Two parallel steel rails, 24 mm in diameter with axes 274 mm apart, carry a patient's lower leg. They have to be joined to a drive blade that lies on the centreline below them.

Requirements for the joining member:
- It leaves both rails at the same station and runs down toward the foot, its plane at 33° to the rails.
- Its middle crosses the centreline 232 mm from the rail axes, measured in that plane. A steel pad 70 mm long is welded on there and takes the blade.
- The drive pushes at a pin on the blade, 321 mm from the rail axes. With the leg blocked in full bend the force is 660 N, square to the plane.
- The rails are steel and the joints are welded.
- It is wiped with disinfectant and is in plain view.
- 1,000 a year.

The force bends both legs of the member where they meet the rails: 660 N x 321 mm / 2 = 106 N m each. A 22 x 2 mm tube has a section modulus of 577 mm³, so it sees 184 MPa. S355 carries that with a factor of 1.9. It also welds to the steel rails, which an aluminium tube would not.

One tube bent to a U avoids welded corners. The bends have a centre-line radius of 90 mm, about four diameters, which a mandrel bender makes without flattening the tube. Between them 94 mm stay straight, enough for the 70 mm pad to sit on a plain cylinder.

Both ends are coped to 24 mm along the direction of the rails, so they sit on the rails at 33°. On the side away from the foot the tube's end stays square: only its inner edge touches the rail, and outside it a groove opens to 1.6 mm. The bending stress is highest there, so the weld has to fill the groove to the full wall. Powder coating follows once the whole frame is welded.

CAD program (build123d, mm):

```python
"""Loop. Its plane lies flat here: x runs from the rail axes down the legs, and z points to the underside."""

from math import cos, radians, sin, tan
from build123d import *

SIDES = (-1, 1)
X = Vector(1, 0, 0)
PITCH = {3: 0.5, 4: 0.7, 5: 0.8, 6: 1.0, 8: 0.75}  # thread pitches; the loop has no thread
RAIL_Y = 137
TUBE_D = 24
LOOP_D = 22
LOOP_WALL = 2
LOOP_ANGLE = 33
LOOP_LENGTH = 232
LOOP_R = 90


def rounded(corners, closed=True):
    """Edges through (x, y) or (x, y, radius) corners."""
    points, runs = [Vector(*c[:2]) for c in corners], []
    for k, (corner, p) in enumerate(zip(corners, points)):
        if len(corner) < 3:
            runs.append([p])
            continue
        a, b = (points[k - 1] - p).normalized(), (points[(k + 1) % len(points)] - p).normalized()
        half = radians(a.get_angle(b)) / 2
        leg = corner[2] / tan(half)
        runs.append([p + a * leg, p + (a + b).normalized() * (corner[2] / sin(half) - corner[2]), p + b * leg])
    edges = []
    for k, run in enumerate(runs):
        edges += [Edge.make_three_point_arc(*run)] if len(run) > 1 else []
        following = runs[(k + 1) % len(runs)][0]
        if (closed or k < len(runs) - 1) and (following - run[-1]).length > 1e-6:
            edges.append(Edge.make_line(run[-1], following))
    return edges


def hole(at, along, d, depth, kind="drill"):
    """kind: drill, ream, tap (through) or blind tap; a thread is drawn at its major diameter."""
    return {"at": Vector(at), "along": Vector(along), "d": d, "depth": depth, "kind": kind}


def drill(holes):
    tools = [Solid.make_cylinder(h["d"] / 2, h["depth"], Plane(h["at"], z_dir=h["along"])) for h in holes]
    tools += [Solid.make_cylinder((h["d"] - PITCH[h["d"]]) / 2, h["depth"] + 3 * PITCH[h["d"]], Plane(h["at"], z_dir=h["along"])) for h in holes if h["kind"] == "blind tap"]
    if tools:
        add(tools, mode=Mode.SUBTRACT)


LOOP_START = 8
LOOP_COPES = [hole(Vector(0, s * RAIL_Y, 0) + way * -10, way, TUBE_D, 70) for s in SIDES for way in [Vector(cos(radians(LOOP_ANGLE)), 0, -sin(radians(LOOP_ANGLE)))]]

path = Wire(rounded([(LOOP_START, -RAIL_Y), (LOOP_LENGTH, -RAIL_Y, LOOP_R), (LOOP_LENGTH, RAIL_Y, LOOP_R), (LOOP_START, RAIL_Y)], closed=False))
with BuildPart() as p:
    with BuildSketch(Plane((LOOP_START, -RAIL_Y, 0), z_dir=X)):
        Circle(LOOP_D / 2)
        Circle(LOOP_D / 2 - LOOP_WALL, mode=Mode.SUBTRACT)
    sweep(path=path)
    drill(LOOP_COPES)

result = p.part
```
